The lower half of a wide network plug's housing carries its board and cable. Datum in mm: x = 0 mid-plane, y = 0 port face, nose toward -y, z = 0 nose underside.

- Port width 18.35; upper shell meets it at z 4.25; the housing ends at y 17.
- Upper shell's feet: |x| above 8.3, y -44.3 to -41.8, z 0 to 1.9. M2 x 8 screws rise at (±6.8, 4.7).
- Board 16.4 x 1, underside z 2.25, rear end y -24, edge notches 2 x 1 at y -36.
- A shield under the board's front: at most 15 wide, below z 0.75.
- Port flaps bear at y -18.6, from |x| 7.6 outward.
- Cable flange: hexagon 10 across flats, y 10.5 to 11.7, axis z 4.25; 125 N rearward, shared with the upper shell. Foil behind it, 8.9 diameter.
- Release arms 0.4 x 5.3 at x ±8.9, centred on z 4.25, travel 2 rearward. From y -10.5 to -14 they dip to x ±7.9, where tabs 6.8 high stand at y -17.8 to -15.8; tips 1.8 high rise to x ±8.9 again and end at y -21.5. Lugs 2.5 high reach in to |x| 6.8 at y 7.25 to 7.65; behind them lie springs 1.5 diameter at x ±7.55, ending at y 15.8.
- Label under the nose: 16.3 wide, 0.1 thick, y -41.5 to -1.8.
- 50,000 yearly.

The shell must be thin, conductive and full of small seats, so it is die cast in zinc and nickel plated. The nose floor is 0.65 mm thick over most of its area, where the outside is recessed by 0.1 mm. Release channels, spring pockets and flange groove all open at the seam, so the die forms them without slides.

Two of the hexagon's corners lie on the seam, so its groove also draws out. It stops both pull and twist. Half of 125 N on the lower half of the flange face, 12.9 mm², is 5 MPa. The saddle behind is 8.8 mm across and squeezes the 8.9 mm foil for grounding.

There is no room for screws beside the board. Tongues at the front therefore rest over the upper shell's feet, and the two screws sit in the rear block with their heads sunk.

Ledges carry the board at its edges, and ribs 1.9 mm long enter its notches. The front lip is 14.8 mm wide and 0.65 mm thick, inside the connector's relief.

The model, in CadQuery:

```python
"""QSFP bottom shell."""

from math import cos, radians, tan
import cadquery as cq

DRAFT, REAR_DRAFT, CORE_DRAFT = 0.5, 1.25, 2
EDGE_R = 0.4
PLAY, SLIDE_PLAY, GRIP = 0.1, 0.15, 0.1  # between cast faces; beside a slider; of the saddles on the ground foil
Q_SHEET = 0.4
LABEL_T, LABEL_R = 0.1, 1.5
CLEAR_HOLE = 2.2
COUNTERBORE = 3.9
SPRING_D = 1.5
CARD_Z = 2.25
CARD_T = 1.0
CARD_TOP = CARD_Z + CARD_T
NOTCH_L, NOTCH_DEPTH, POST, TRACK_AIR = 2, 1, 1, 0.4  # the shells touch a card at its edges only, and keep TRACK_AIR off its tracks
FOIL_T = 0.15
Q_W = 18.35
Q_STOP = -48.2
Q_SHOULDER = Q_STOP + 29.6
Q_FRONT = Q_STOP + 3.9
Q_LIP_W, Q_LIP_T, Q_LIP_END = 14.8, 0.65, Q_STOP - 2  # the lip under the card enters the relief in the host's SFF-8682 connector
Q_CARD_W = 16.4
Q_CARD_END = -24
Q_BLOCK, Q_CHIN, Q_SEAM = 17, 1.6, 4.25
Q_CHANNEL_X, Q_CHANNEL_H, Q_POCKET_X, Q_NOTCH_H, Q_NOTCH_L = 8.6, 5.6, 7.6, 2.1, 3.1
Q_LEAD_OUT = (0.35, 0.7)  # deep, long: a cage's flap that is wiped out so far rides over the latch shoulder
Q_SCREW = (6.8, 4.7)
Q_SEAT = 0.2
Q_LABEL_W, Q_LABEL = 16.3, (-41.5, -1.8)
Q_WALL, Q_BLOCK_WALL, Q_END_WALL = 0.75, 1.2, 1.2
Q_BAY_X, Q_BAY, Q_WAIST_X, Q_THROAT_X = 8.3, (-43, -22.5), 6.75, 4.15
Q_FOOT_L = 1.2
Q_FOOT_H = 1.9
Q_RIB_Y = -36
Q_STROKE = 2
Q_ARM_X = 8.9
Q_DIP = 1
Q_KINKS = (-10.5, -14)  # into the dip, its floor
Q_ARM_END, Q_KEEPER_L, Q_KEEPER_H = -17.8, 2, 6.8  # an arm ends in two tabs that run behind lips of the shells
Q_LUG_Y = 7.25
Q_LUG_X = 6.8
Q_LUG_H = 2.5
Q_SPRING = (Q_LUG_Y + Q_SHEET, Q_BLOCK - Q_END_WALL)
Q_SLEEVE_POST, Q_SLEEVE_FLATS, Q_SLEEVE_FLANGE = 8.6, 10, (10.5, 11.7)


def span(middle, size):
    return middle - size / 2, middle + size / 2


def both(part):
    return part.mirror("YZ", union=True)


def block(xs, ys, zs, taper=0, r=0):
    """A block that narrows by its draft from zs[0] toward zs[1], with upright corners of radius r."""
    base = cq.Plane((sum(xs) / 2, sum(ys) / 2, zs[0]), (1, 0, 0), (0, 0, zs[1] - zs[0]))
    plan = cq.Sketch().rect(xs[1] - xs[0], ys[1] - ys[0])
    if r:
        plan = plan.vertices().fillet(r)
    return cq.Workplane(base).placeSketch(plan).extrude(abs(zs[1] - zs[0]), taper=taper)


def cored(half_width, ys, floor):
    """A room that a die's core leaves, from the seam to its floor."""
    room = block((-half_width, half_width), ys, (Q_SEAM, floor), CORE_DRAFT, 0.65)
    return room.faces("<Z").edges().fillet(0.4)


def sideways(outline, xs):
    """An outline of (y, z) drawn across the plug from xs[0] to xs[1]."""
    return cq.Workplane("YZ", origin=(xs[0], 0, 0)).polyline(outline).close().extrude(xs[1] - xs[0])


def upright(outline, zs):
    """An outline of (x, y) drawn up from zs[0] to zs[1]."""
    return cq.Workplane("XY", origin=(0, 0, zs[0])).polyline(outline).close().extrude(zs[1] - zs[0])


def barrel(bottom, ys):
    """A length of a plug's outside, widest at the seam."""
    low = Q_W / 2 - (Q_SEAM - bottom) * tan(radians(DRAFT))
    return (
        cq.Workplane("XZ", origin=(0, ys[1], 0))
        .polyline([(-low, bottom), (low, bottom), (Q_W / 2, Q_SEAM), (-Q_W / 2, Q_SEAM)])
        .close()
        .extrude(ys[1] - ys[0])
        .edges("|Y and <Z")
        .fillet(EDGE_R)
    )


def anchor_seat(ys):
    """The saddles, which squeeze the foil round a crimp sleeve, and the groove that keeps its flange from pulling out or turning."""
    groove = (
        cq.Workplane("XZ", origin=(0, Q_SLEEVE_FLANGE[1] + PLAY / 2, Q_SEAM))
        .polygon(6, (Q_SLEEVE_FLATS + PLAY) / cos(radians(30)))
        .extrude(Q_SLEEVE_FLANGE[1] - Q_SLEEVE_FLANGE[0] + 1.5 * PLAY)
    )
    saddles = (
        cq.Workplane("XZ", origin=(0, ys[1], Q_SEAM))
        .circle((Q_SLEEVE_POST + 2 * FOIL_T - GRIP) / 2)
        .extrude(ys[1] - ys[0])
    )
    return groove.union(saddles)


def qsfp_hollows():
    """All that the core leaves free: rooms, cable inlet, slider channels and spring pockets."""
    out, end = Q_W / 2 + 2, Q_BLOCK + 2
    low = Q_BLOCK_WALL - Q_CHIN - 0.3
    lug_end, ramp = Q_LUG_Y + Q_SHEET + Q_STROKE, Q_STROKE + 0.5
    shoulder = [
        (Q_POCKET_X, Q_SHOULDER),
        (Q_W / 2 - Q_LEAD_OUT[0], Q_SHOULDER),
        (Q_W / 2, Q_SHOULDER - Q_LEAD_OUT[1]),
        (out, Q_SHOULDER - Q_LEAD_OUT[1]),
    ]
    pocket = Q_LUG_X - 0.2
    channel = upright(
        [
            *shoulder,
            (out, end),
            (Q_CHANNEL_X, end),
            (Q_CHANNEL_X, Q_KINKS[0] + ramp),
            (Q_POCKET_X, Q_KINKS[1] + ramp),
        ],
        span(Q_SEAM, Q_CHANNEL_H),
    )
    keeper = block(
        span(Q_ARM_X - Q_DIP, Q_SHEET + 2 * SLIDE_PLAY),
        (Q_ARM_END - 0.3, Q_ARM_END + Q_KEEPER_L + Q_STROKE + 0.3),
        (Q_SEAM, Q_SEAM - (Q_KEEPER_H + 2 * SLIDE_PLAY) / 2),
        2 * DRAFT,
    )
    notch = block((Q_POCKET_X, out), (Q_SHOULDER - Q_NOTCH_L, Q_SHOULDER), span(Q_SEAM, Q_NOTCH_H))
    lug = upright(
        [
            (pocket, Q_LUG_Y),
            (Q_CHANNEL_X, Q_LUG_Y),
            (Q_CHANNEL_X, lug_end + 0.3),
            (Q_CHANNEL_X - 0.3, lug_end),
            (pocket, lug_end),
        ],
        span(Q_SEAM, Q_LUG_H + 2 * SLIDE_PLAY),
    )
    spring = block((pocket, Q_CHANNEL_X), Q_SPRING, span(Q_SEAM, SPRING_D + 0.2))
    return [
        cored(Q_BAY_X, Q_BAY, Q_WALL),
        cored(Q_WAIST_X, (Q_BAY[1] - 3, Q_BLOCK_WALL + 1), Q_WALL),
        cored(Q_THROAT_X, (Q_BLOCK_WALL, Q_SLEEVE_FLANGE[0] - 1.5), low),
        cored(pocket - Q_WALL, (Q_SLEEVE_FLANGE[1] + Q_END_WALL, Q_BLOCK - Q_END_WALL), low),
        anchor_seat((Q_SLEEVE_FLANGE[0] - 2.5, end)),
        *[both(part) for part in (channel, keeper, notch, lug, spring)],
    ]


def make_qsfp_bottom_shell():
    out, tongue, heel = Q_W / 2 + 1, Q_BAY[0] + 0.1, Q_BAY[0] + Q_FOOT_L + 0.3
    seat = Q_CARD_W / 2 - NOTCH_DEPTH + 0.1

    # outside, with draft on the rear end
    rear = Q_BLOCK - (Q_SEAM + Q_CHIN) * tan(radians(REAR_DRAFT))
    shell = (
        barrel(0, (Q_FRONT, 0))
        .union(barrel(-Q_CHIN, (0, Q_BLOCK)))
        .cut(sideways([(rear, -Q_CHIN), (Q_BLOCK + 1, -Q_CHIN), (Q_BLOCK + 1, Q_SEAM), (Q_BLOCK, Q_SEAM)], (-out, out)))
    )
    for hollow in qsfp_hollows():
        shell = shell.cut(hollow)
    shell = shell.union(block(span(0, Q_LIP_W), (Q_LIP_END, Q_FRONT + 2), (0, Q_LIP_T), r=0.8))

    # ledges under the board
    shell = shell.union(
        both(block((seat - 0.1, Q_BAY_X + 0.3), (Q_BAY[0] - 0.5, Q_CARD_END), (Q_WALL, CARD_Z), CORE_DRAFT))
    )
    # ribs in its notches
    shell = shell.union(
        both(block((seat, Q_BAY_X + 0.3), span(Q_RIB_Y, NOTCH_L - 0.1), (CARD_Z, CARD_TOP - 0.1), CORE_DRAFT, 0.5))
    )

    # where the card passes through the front wall: it lies on a land at each edge
    shell = shell.cut(block((-Q_BAY_X, Q_BAY_X), (Q_FRONT, heel), (CARD_Z, Q_SEAM)))
    shell = shell.cut(block(span(0, 2 * (Q_BAY_X - POST)), (Q_FRONT, heel), (CARD_Z, CARD_Z - TRACK_AIR)))

    # tongues
    tongues = sideways(
        [
            (Q_FRONT, 0),
            (heel, 0),
            (heel, Q_FOOT_H + PLAY),
            (tongue, Q_FOOT_H + PLAY),
            (tongue, Q_SEAM - 0.35),
            (heel, Q_SEAM),
            (Q_FRONT, Q_SEAM),
        ],
        (Q_BAY_X - 0.1, out),
    )
    shell = shell.cut(both(tongues))

    # label
    shell = shell.cut(
        block(span(0, Q_LABEL_W + 0.3), (Q_LABEL[0] - 0.15, Q_LABEL[1] + 0.15), (0, LABEL_T), r=LABEL_R)
    )

    # clearance holes, and their counterbores, open to the plug's side
    counterbore = block(
        (Q_SCREW[0] - COUNTERBORE / 2, Q_SCREW[0] + COUNTERBORE),
        span(Q_SCREW[1], COUNTERBORE),
        (-Q_CHIN, Q_SEAT),
        DRAFT,
        COUNTERBORE / 2 - 0.1,
    )
    clearance = cq.Workplane(
        obj=cq.Solid.makeCone(
            CLEAR_HOLE / 2,
            CLEAR_HOLE / 2 + 0.05,
            Q_SEAM - Q_SEAT,
            cq.Vector(*Q_SCREW, Q_SEAT),
            cq.Vector(0, 0, 1),
        )
    )
    return shell.cut(both(counterbore)).cut(both(clearance))


result = make_qsfp_bottom_shell()
```
